On a glazing robot the chassis slides sideways on two bars above the front axle. One of these parts closes each end of the bars and hangs the axle from them.

Positions are from the axle line, forward and up, in mm:

- Bars: 38 mm diameter, ends tapped M16, at −90 and +90, 157 up.
- Axle shelf, welded to the inner face: −53 to +53, 44 to 57 up.
- Shift actuator: 4.5 kN along the bars, at −180, 19 up, through two lugs 40 mm high; left side only.
- Mudguard web, 4.8 mm thick, on the outer face: M8 screws at ±60, 212 up.
- The axle tube, 70 mm in diameter, passes through this plane.
- The tyre's wall stands 27 mm outboard of the bar ends.
- Wheel load: up to 11 kN.

Outdoors; 120 a year, alike for both sides if possible.

Everything here meets one plane, so a flat laser-cut plate does the job. The wheel load rises from the shelf midway between the bars, half to each. The actuator pushes square to the plate, well below and behind the bars, so thickness matters: 12.7 mm of S355. With the M16 bolt heads outside it, about 23 of the 27 mm to the tyre are used.

The lower edge runs 39 mm above the axle line and clears the tube by 4 mm. Behind the tube a tongue drops to 9 mm below the line, to give the actuator's lugs their full height of weld. The right-hand plate keeps the tongue unused, so one outline serves both sides.

Holes of 16.5 mm give the M16 bolts a little room to line up. The mudguard holes are tapped in the plate. Two windows lighten it.

The model, in CadQuery:

```python
"""Carrier plate. x runs forward from the rear axle and y up from the ground: the brief's axle line lies at x = 1290, y = 228."""

import math
import cadquery as cq

T13 = 12.7
WHEELBASE = 1290
FRONT_R = 228
GUIDE_BARS = (WHEELBASE - 90, WHEELBASE + 90)
GUIDE_Z = 385
GUARD_SCREWS = [(WHEELBASE + y, 440) for y in (-60, 60)]
SADDLE_Z = 44
SHIFT_Z = 247


def outline(corners):
    """A closed wire through corners (x, y, radius)."""
    points, arcs = [cq.Vector(x, y) for x, y, _ in corners], []
    for k, (point, (_, _, radius)) in enumerate(zip(points, corners)):
        before = (points[k - 1] - point).normalized()
        after = (points[(k + 1) % len(points)] - point).normalized()
        half = before.getAngle(after) / 2
        crown = point + (before + after).normalized() * (radius / math.sin(half) - radius)
        reach = radius / math.tan(half)
        arcs.append((point + before * reach, crown, point + after * reach))
    wire = cq.Workplane("XY").moveTo(arcs[-1][2].x, arcs[-1][2].y)
    for start, crown, end in arcs:
        wire = wire.lineTo(start.x, start.y).threePointArc((crown.x, crown.y), (end.x, end.y))
    return wire.close()


def make_carrier_plate():
    low = FRONT_R + SADDLE_Z - 5
    edge = [(1075, SHIFT_Z - 28, 10), (1150, SHIFT_Z - 28, 20), (1215, low, 40), (1350, low, 10), (1420, 350, 30), (1420, 420, 20), (1365, 460, 20), (1215, 460, 20), (1075, 330, 20)]
    windows = [
        [(WHEELBASE, 320, 14), (1342, 428, 14), (1238, 428, 14)],
        [(1098, 288, 10), (1165, 288, 10), (1165, 378, 10), (1098, 318, 10)],
    ]
    plate = outline(edge).extrude(T13)
    for window in windows:
        plate = plate.cut(outline(window).extrude(T13))
    return (
        plate.faces(">Z").workplane(origin=(0, 0, 0))
        .pushPoints([(x, GUIDE_Z) for x in GUIDE_BARS]).hole(16.5)
        .faces(">Z").workplane(origin=(0, 0, 0))
        .pushPoints(GUARD_SCREWS).hole(8)
    )


result = make_carrier_plate()
```
